Design the right-hand piece that joins a towing bumper to an SUV's body. x is measured from the vehicle's centreline, y forward from the rear panel, z up from the rail's underside.

- Bumper: a flat upright face at x = 423 with three M12 threads at y = -42, z = -51, 4 and 59. Bolts go in from outboard.
- Rail: flat underside, three 13 mm holes at x = 478, y = 34, 74 and 114, for M12.
- Rear panel: a separate 6 mm flange, 140 wide and 92 high with its top at z = 85, is welded to this part's outboard face and lies against the panel. Its slots for the panel's M10 bolts are 20 x 11 mm and run crosswise.
- The mounting zone begins at x = 432; the upright part stays inboard of it.
- A body seam hangs 12 mm below the rail, within 12 mm of the panel.
- Build scatter of about 4 mm has to be taken up.
- Loads: 11 kN fore and aft; 0.65 kNm of vertical bending at the panel.
- Road salt. 1,500 a year.

One folded plate does both jobs: an upright against the bumper and a 76 mm wide leg under the rail. It is laser-cut from 8 mm S355 and bent once, at an inside radius of 16 mm. The upright's outer face comes to x = 431.

The seam forces a notch between the panel edge and the leg, 16 mm wide and reaching 28 mm below the rail. What remains under it is a neck 65 mm deep. Taking all the bending there, 0.65 kNm over 8 x 65²/6 = 5,630 mm³ gives 115 MPa. The towing force comes on top, and I estimate 240 MPa for both, which S235 would not stand. The notch's corners are rounded by 12 and 3 mm.

Scatter is taken up in slots. The three for the bumper are 26 x 12.5 mm and slant at 45 degrees; the three in the leg are 21 x 13 mm and run crosswise, so the bracket can close up to the bumper's face. The slanted joint holds by friction, so its bolts need their full torque.

The model, in FreeCAD:

```python
"""Bracket right. The notch clears the body's seam. The cross slots in the leg and in the separate welded flange let it close up to the bumper.
Here the rear panel lies at y = 192 and the rail's underside at z = 93."""

import FreeCAD as App
import Part
from FreeCAD import Vector
from math import cos, radians, sin

STOUT = 8
CLEAR = {8: 9, 10: 11, 12: 13}
KINK = 423
MOUNT_Y, MOUNT_ZS, MOUNT_SLOT = 150, (42, 97, 152), (26, 12.5)
BRACKET_OUT = KINK + STOUT  # 862 mm over both brackets
BRACKET_Y, BRACKET_TOP, BODY_Y, NECK_Z = 122, 178, 192, 65
LEG_Z, LEG_YS, LEG_WIDTH = 85, (208, 330), 76
RAIL_X, RAIL_YS, RAIL_SLOT = 478, (226, 266, 306), (21, CLEAR[12])

near, far = LEG_YS
radius = 2 * STOUT  # inside the bend
bend_x, bend_z = BRACKET_OUT + radius, LEG_Z - radius


def on_bend(r):
    """The middle of the bend's arc of radius r, at the far end of the leg."""
    return Vector(bend_x - r * cos(radians(45)), far, bend_z + r * sin(radians(45)))


def edge_at(shape, point):
    """The edge whose middle is nearest to the point."""
    return min(shape.Edges, key=lambda edge: edge.CenterOfMass.distanceToPoint(point))


def slot(centre, along, normal, length, width):
    """A slot through the sheet, length over its round ends."""
    end = along * ((length - width) / 2)
    tip = along * (length / 2)
    side = normal.cross(along) * (width / 2)
    a, b = centre - end - side, centre + end - side
    c, d = centre + end + side, centre - end + side
    outline = Part.Wire([
        Part.LineSegment(a, b).toShape(),
        Part.Arc(b, centre + tip, c).toShape(),
        Part.LineSegment(c, d).toShape(),
        Part.Arc(d, centre - tip, a).toShape(),
    ])
    return Part.Face(outline).extrude(normal * STOUT)


# Upright, up to the start of the bend
profile = [(BRACKET_Y, 24), (146, 0), (245, 0), (far, 45), (far, bend_z), (near, bend_z), (near, NECK_Z), (BODY_Y, NECK_Z), (BODY_Y, BRACKET_TOP), (BRACKET_Y, BRACKET_TOP)]
outline = Part.makePolygon([Vector(KINK, y, z) for y, z in profile + profile[:1]])
flange = Part.Face(outline).extrude(Vector(STOUT, 0, 0))
for corner, r in ((profile[-1], 12), (profile[7], 12), (profile[6], 3)):
    flange = flange.makeFillet(r, [edge_at(flange, Vector(KINK + STOUT / 2, *corner))])

# Bend and leg
leg_end = BRACKET_OUT + LEG_WIDTH
outer_start = Vector(KINK, far, bend_z)
outer_end = Vector(bend_x, far, LEG_Z + STOUT)
top = Vector(leg_end, far, LEG_Z + STOUT)
bottom = Vector(leg_end, far, LEG_Z)
inner_end = Vector(bend_x, far, LEG_Z)
inner_start = Vector(BRACKET_OUT, far, bend_z)
outline = Part.Wire([
    Part.Arc(outer_start, on_bend(radius + STOUT), outer_end).toShape(),
    Part.LineSegment(outer_end, top).toShape(),
    Part.LineSegment(top, bottom).toShape(),
    Part.LineSegment(bottom, inner_end).toShape(),
    Part.Arc(inner_end, on_bend(radius), inner_start).toShape(),
    Part.LineSegment(inner_start, outer_start).toShape(),
])
leg = Part.Face(outline).extrude(Vector(0, near - far, 0))
leg = leg.makeFillet(12, [edge_at(leg, Vector(leg_end, y, LEG_Z + STOUT / 2)) for y in LEG_YS])

mount_slots = [
    slot(Vector(KINK, MOUNT_Y, z), Vector(0, cos(radians(45)), sin(radians(45))), Vector(1, 0, 0), *MOUNT_SLOT)
    for z in MOUNT_ZS
]
rail_slots = [
    slot(Vector(RAIL_X, y, LEG_Z), Vector(1, 0, 0), Vector(0, 0, 1), *RAIL_SLOT)
    for y in RAIL_YS
]

result = flange.fuse(leg).removeSplitter().cut(mount_slots + rail_slots)
Part.show(result)
```
